The drone's front and rear arms tilt on a cross pin: level for fields, 28° up for orchards, 74° down for transport. This part joins arm tube to pin. 40,000 a year.

Datum: the pin's axis, x along the arm, y up, z along the pin.

- Pin 10 mm, in bought bushes of 12 mm outside with 1 mm flanges, between cheeks at z = ±29.5.
- Carbon tube, 45 mm outside, glued in, starting at x = 20.
- Lock lever on a 5 mm pin at x = 30, y = 36, with a slot for whatever carries it: 7.8 mm wide at its mouth and 7.3 mm at its roof, 8 mm above that pin. Pressing it by 15° opens the lock. Its spring pushes up at x = 49.
- Fixed 8 mm cross pins, seen with the arm level: one at (-12, 36) must stop the raised arm, one at (-20.6, -37.1) the hanging arm. The raised arm's lever locks on a third, at (-27.5, 26.2), which the part must swing past.
- Three leads up to 4.5 mm enter the tube under the pin, from below when the arm hangs. They bend round a soft bush that is pressed into this part from x = 8 to x = 20.

A rotor lifts with 183 N at x = 449. Spray and dust everywhere.

Lift gives 183 N x 0.449 m = 82 N m about the pin. The lock works 36 mm above it, so lever and stop see 2.3 kN.

I die-cast a sleeve in A380, 52 mm outside. The tube's seat is bored to 45.15 mm and 50 mm deep, since a drafted hole would leave the glue uneven. Two 5 mm studs through the wall set the tube's angle. The glue and the tube's outer glass ply keep aluminium and carbon apart.

Bosses on both sides reach z = ±28.2 and are reamed for the bushes. Between them the sleeve stays hollow, and a slot 26 mm wide in its underside lets the leads in when the arm hangs.

On top stands a lug 6.8 mm thick for the lever's pin, which bears on it with 68 MPa. I run its back toward the pivot until, at 28°, it meets the cross pin at (-12, 36). So the lug is also the stop, at about 20 MPa in bending. The sleeve's own underside stops the hanging arm. A small spigot centres the spring.

CAD program (CadQuery, mm):

```python
"""End arm root."""

import math
import cadquery as cq

RISE = 28
TUBE_D = 45
COAT = 0.06                              # room for paint


def sin(a):
    return math.sin(math.radians(a))


def cos(a):
    return math.cos(math.radians(a))


def tan(a):
    return math.tan(math.radians(a))


CLOCK_D = 5
SLEEVE_R = 26
KNUCKLE = 28.2
BUSH_D = 12
CATCH_D = 8
LEVER_PIN_D = 5
LEVER_OUT = 36
LEVER_NOSE = 42
LEVER_ROOF = 8
SPRING_AT = 19
LEVER_PRESSED = 15
END_LEVER = (30, LEVER_OUT, 0)
END_HEEL = -20
END_SEAT = 20
END_MOUTH = 70
SOCKET_D, HEEL_D, HEEL_BUSH_L, STUD_BACK = TUBE_D + 0.15, TUBE_D - 1.8, 12, 21.5     # two studs clock the glued tube, so far behind the mouth
PRESS = 0.03


def root_rooms(heel, seat, mouth):
    """The tube's socket, with its lead-in, and the cable's way behind it."""
    socket_r, heel_r = SOCKET_D / 2, HEEL_D / 2
    profile = [
        (heel, 0),
        (heel, heel_r + (seat - heel) * tan(1)),
        (seat, heel_r),
        (seat, socket_r),
        (mouth - 0.6 / tan(15), socket_r),
        (mouth, socket_r + 0.6),
        (mouth, 0),
    ]
    return cq.Workplane("XY").polyline(profile).close().revolve(360, (0, 0, 0), (1, 0, 0))


def lever_lug(x, y, back):
    """The lug that carries a lever's pin; its ridge stops the lever both ways."""
    def pressed(u):
        return (u, (LEVER_ROOF - COAT - u * sin(LEVER_PRESSED)) / cos(LEVER_PRESSED))

    outline = [(-back - 1.5, -12), (13, -12), pressed(11.5), pressed(2), (-back, LEVER_ROOF - 0.9)]
    points = [(x + u, y + v) for u, v in outline]
    sketch = cq.Sketch().polygon(points + points[:1]).vertices("not <Y").fillet(1)
    return cq.Workplane("XY").placeSketch(sketch).extrude(3.4, both=True, taper=2)


def spring_spigot(x, y, z):
    return cq.Workplane("ZX", origin=(x + SPRING_AT, y - 11, z)).circle(4.2 / 2).extrude(4.5, taper=8)


def heel_slot():
    """Lets the leads in from below when the arm hangs down."""
    return (
        cq.Workplane("YZ", origin=(END_HEEL, 0, 0))
        .center(-21, 0)
        .rect(18, 26)
        .extrude(END_SEAT - HEEL_BUSH_L - END_HEEL, taper=2)
    )


def end_root_casting():
    """With the arm raised, the lug's back meets the cross pin that the brief puts at (-12, 36)."""
    stop_x = (END_LEVER[0] - LEVER_NOSE) * cos(RISE) + LEVER_OUT * sin(RISE)
    sleeve = cq.Workplane("YZ", origin=(END_HEEL, 0, 0)).circle(SLEEVE_R).extrude(END_MOUTH - END_HEEL)
    collar = cq.Workplane("YZ", origin=(36, 0, 0)).circle(SLEEVE_R + 1).extrude(4)
    knuckle = cq.Workplane("XY", origin=(0, 0, 17)).circle(21.5 / 2).extrude(KNUCKLE - 17, taper=2)
    return (
        sleeve
        .union(collar)
        .union(knuckle)
        .union(knuckle.mirror("XY"))
        .union(lever_lug(*END_LEVER[:2], END_LEVER[0] - stop_x - CATCH_D / 2 - 0.5))
        .union(spring_spigot(*END_LEVER))
        .cut(root_rooms(END_HEEL, END_SEAT, END_MOUTH))
        .cut(heel_slot())
    )


casting = end_root_casting()

bush_hole = cq.Workplane("XY").circle(BUSH_D / 2).extrude(31, both=True)
lever_hole = cq.Workplane("XY", origin=END_LEVER).circle((LEVER_PIN_D - PRESS) / 2).extrude(4.5, both=True)
stud_holes = (
    cq.Workplane("XY", origin=(END_MOUTH - STUD_BACK, 0, 0))
    .circle((CLOCK_D - PRESS) / 2)
    .extrude(SLEEVE_R + 0.5, both=True)
)

result = casting.cut(bush_hole).cut(lever_hole).cut(stud_holes)
```
